- Passes the clamping force of a lock nut to the lower thrust bearing of a vertical ball screw, in the lift of a wafer robot.
- Datum: lower face of that bearing's inner ring, on the screw's axis; sizes count downward.
- Screw: 8 mm journal. Its M8 × 1 thread runs from 2.5 to 9.5 mm.
- Bearing: inner ring about 12.5 mm across; the outer ring stands still.
- A fixed cap surrounds the screw with a 13 mm bore, and ends at 4.5 mm.
- Lock nut: 13 mm across flats, 4 mm high. It turns with the screw.
- A belt pulley on the screw begins at 9.5 mm.
- Load: 700 N along the axis when the lift stalls on its lower stop, besides the nut's clamping.
- Up to 900 rpm, clean room air. 60 a year.

The nut can't reach the bearing itself. The thread stops 2.5 mm short of the ring, and the nut's corners, 15 mm across, don't enter the cap's 13 mm bore. A plain ring bridges both.

Its length is 5 mm. That puts the nut 0.5 mm below the cap, and leaves 0.5 mm between the nut and the pulley.

The outside is 12 mm: it runs in the cap with 0.5 mm all round and touches only the inner ring. The bore is 8.1 mm, an easy slip over the journal, as the ring has nothing to centre.

The stalled lift presses 700 N through 61.6 mm², which is 11 MPa. The nut's clamping comes on top: tightened to 5 N m, it presses with about 5 / (0.2 × 0.008) = 3100 N. Together that is 3800 N, or 62 MPa. Ordinary 304 stainless yields at about 205 MPa, so it is ample, and it needs no coating against rust. The ring is drilled and parted from 12 mm bright bar, which leaves the outside as bought. It is then faced, tumbled and passivated.

The model, in CadQuery:

```python
"""Screw collar. z = 0 is its lower face, on the nut; z points up, to the bearing at z = 5."""

import cadquery as cq

SLIP = 0.1  # play of the bore on the journal
SCREW_BEARING = (8, 22, 7)
COLLAR_D = 12
COLLAR_L = 5
SCREW_COLLAR = (SCREW_BEARING[0] + SLIP, COLLAR_D, COLLAR_L)


def make_ring(bore, outer, height):
    return cq.Workplane("XY").circle(outer / 2).circle(bore / 2).extrude(height)


result = make_ring(*SCREW_COLLAR)
```
